When a tine of the grab shuts, its tail must land on something solid before the cylinder bottoms. Design that stop.

Take the hinge axis as datum. The tail's flat edge lies 118 mm from it and ends 225 mm along from the foot of that perpendicular. Two plate packs, each 45 mm thick, form the edge; they stand from 40 to 85 mm on either side of the middle plane. The stop sits between two lugs whose inner faces are 106 mm from that plane. The lugs reach 66 mm behind the tail's edge, from 139 to 261 mm along it.

The stalled cylinder turns the tine with 60.5 kN m, at every grip. Each tine's exact shut position is found only at a trial fit, so the stop must be adjustable until then. 150 a year.

A plain block can slide between the lugs until it touches both plate packs, and is then welded. It needs no holes or steps, so I flame cut it from 50 mm S355.

It is 210 mm wide, 1 mm short of the lug on each side, and 90 mm long, starting 155 mm along the tail. The tail therefore bears on 70 mm of it. With the force at 190 mm, the stop takes 60.5 / 0.19 = 318 kN, which is 50 MPa on the contact.

At the full 212 mm between the lugs the block would have no play, and flame cutting strays by about 1 mm, so it might not go in. At 210 mm, one cut 1 mm too wide still does. The fillets bridge about 1 mm on each side, and are laid larger by that gap.

As a beam resting on the lugs, it carries 159 kN on each side, 43.5 mm from the lug. That gives 6.9 kN m on a section modulus of 90 × 50² / 6 = 37,500 mm³, or 184 MPa. The welded ends lower this. Behind the block, 16 mm of lug remains for a 14 mm fillet, and at least as much past its ends. The fillet must run round both ends too: on each lug, 90 + 2 × 50 = 190 mm with a 9.9 mm throat carries the 159 kN at 85 MPa. The run behind the block is loaded across, not along, which is class 36 of EN 1993-1-9: some 150,000 grips, before any safety factor, and fewer by whatever bending the welded ends take. A fillet behind the block alone would bear 178 MPa, and last under 17,000 grips. At a grip a minute, 150,000 are 2,500 hours, so the fillets must be looked over for cracks at every service, and laid anew where one shows.

The part in CadQuery (millimetres):

```python
"""Stop plate. Set against the tail at the trial fit, with the tine in its shut position, and welded there.

z = 0 is the face that meets the tail, and y = 0 the middle plane.
x = 0 is the end 245 mm along the tail; x runs from there back to 155 mm.
"""

import cadquery as cq

PIVOT_WASHER = (150, 4)
END_FLOAT = 0.5
HINGE_SLEEVE = (150, 202)                            # outside, length
STOP_T = 50
STOP_FROM = 155
STOP_TO = 245
STOP_PLAY = 1                                        # to the lug on each side, for flame cutting
HINGE_HALF = HINGE_SLEEVE[1] / 2 + PIVOT_WASHER[1] + 2 * END_FLOAT

plate = cq.Workplane("XY").box(
    STOP_TO - STOP_FROM, 2 * (HINGE_HALF - STOP_PLAY), STOP_T, centered=(False, True, False)
)

result = plate
```
